- Job: stand on a float of a small robot boat and hold the lower end of a leg plate that carries the deck.
- Datum: the float's top face, and the upright front face of the joint with the leg. Sizes in mm.
- Float: a 3 mm plastic strip, with countersunk M3 screws coming up from below at 12 to either side of the middle, 18 behind the front face.
- Leg plate: 42 wide and 1.5 thick. Its lower edge is 42.5 above the float, and its M3 holes are 14 to either side, 49.5 up. It lies behind the joint face.
- Load: 7.5 N fore and aft at deck height, 91.5 up. This covers a quarter of the 2.1 kg robot, 5.2 N, held nose down by its deck, and leaves a margin.
- Pool water and splashes.
- Four a year.

Two faces at right angles, with two screws in each, make this a plain angle. I cut it by laser from 1.52 mm aluminium 5052-H32, which takes a bend with an inner radius equal to its thickness, and anodise it. Four pieces a year need no tool beyond the brake.

Width follows the leg plate, 42 mm. The upright is 55 mm high, which leaves 5.5 mm above its upper holes. The flange is 30 mm long, with its screws 18 mm back, so a locknut and its spanner stay clear of the bend.

The load gives at most 7.5 x 91.5 = 686 N mm. The flange is weakest across its two 3.4 mm holes, where 35.2 mm of width is left. The section there is 35.2 x 1.52² / 6 = 13.6 mm³, so the stress is 50 MPa, about a quarter of the sheet's yield.

There is one more 3.4 mm hole in the middle of the upright, 25 mm up. The free corners have a 2 mm radius.

The model, in FreeCAD:

```python
"""Leg foot."""

import math
import FreeCAD as App
import Part
from FreeCAD import Vector

M3_CLEAR = 3.4
KEEL_Z = 10
KEEL_T = 40
LIP_T = 0.5
MID_T = 20
TOP_T = 25
STRIP_T = 3
LIP_Z = KEEL_Z + KEEL_T
MID_Z = LIP_Z + LIP_T
TOP_Z = MID_Z + MID_T
STRIP_Z = TOP_Z + TOP_T
FOOT_Z = STRIP_Z + STRIP_T
LEG_W = 42
SHEET_T = 1.52
BEND_R = 1.52
FOOT_H, FOOT_L, FOOT_HOLE_X, FOOT_HOLE_Y, FOOT_EYE_Z = 55, 30, 12, 18, 25
LEG_BOLT_X = 14
LOWER_BOLT_Z = 148


def rod(d, at, way, length):
    """A round boss, or a hole, from a point along a direction."""
    return Part.makeCylinder(d / 2, length, Vector(*at), way)


Y = Vector(0, 1, 0)
Z = Vector(0, 0, 1)


def angle_profile(flange, upright):
    """A bent corner at the origin, with one leg along y and the other along z."""
    outer_r = BEND_R + SHEET_T
    c = outer_r  # centre of both bend arcs, in y and z
    outer_mid = c - outer_r * math.sqrt(0.5)
    inner_mid = c - BEND_R * math.sqrt(0.5)

    a = Vector(0, c, 0)
    b = Vector(0, flange, 0)
    d = Vector(0, flange, SHEET_T)
    e = Vector(0, c, SHEET_T)
    f = Vector(0, SHEET_T, c)
    g = Vector(0, SHEET_T, upright)
    h = Vector(0, 0, upright)
    i = Vector(0, 0, c)
    edges = [
        Part.LineSegment(a, b).toShape(),
        Part.LineSegment(b, d).toShape(),
        Part.LineSegment(d, e).toShape(),
        Part.Arc(e, Vector(0, inner_mid, inner_mid), f).toShape(),
        Part.LineSegment(f, g).toShape(),
        Part.LineSegment(g, h).toShape(),
        Part.LineSegment(h, i).toShape(),
        Part.Arc(i, Vector(0, outer_mid, outer_mid), a).toShape(),
    ]
    return Part.Face(Part.Wire(edges))


LEG_FOOT = (LEG_W, FOOT_L, FOOT_H, [(i * FOOT_HOLE_X, FOOT_HOLE_Y, M3_CLEAR) for i in (-1, 1)],
            [(i * LEG_BOLT_X, LOWER_BOLT_Z - FOOT_Z, M3_CLEAR) for i in (-1, 1)] + [(0, FOOT_EYE_Z, M3_CLEAR)])
CORNER_R = 2


def bent_bracket(width, flange, upright, flange_holes, upright_holes):
    profile = angle_profile(flange, upright).translated(Vector(-width / 2, 0, 0))
    bracket = profile.extrude(Vector(width, 0, 0))
    # the short edges across the sheet at the free end of each leg
    corners = [e for e in bracket.Edges
               if abs(e.Length - SHEET_T) < 1e-4
               and (e.CenterOfMass.y > flange - 1e-4 or e.CenterOfMass.z > upright - 1e-4)]
    bracket = bracket.makeFillet(CORNER_R, corners)
    holes = [rod(d, (x, y, 0), Z, SHEET_T) for x, y, d in flange_holes]
    holes += [rod(d, (x, 0, z), Y, SHEET_T) for x, z, d in upright_holes]
    return bracket.cut(holes)


def make_leg_foot():
    return bent_bracket(*LEG_FOOT)


result = make_leg_foot()
Part.show(result)
```
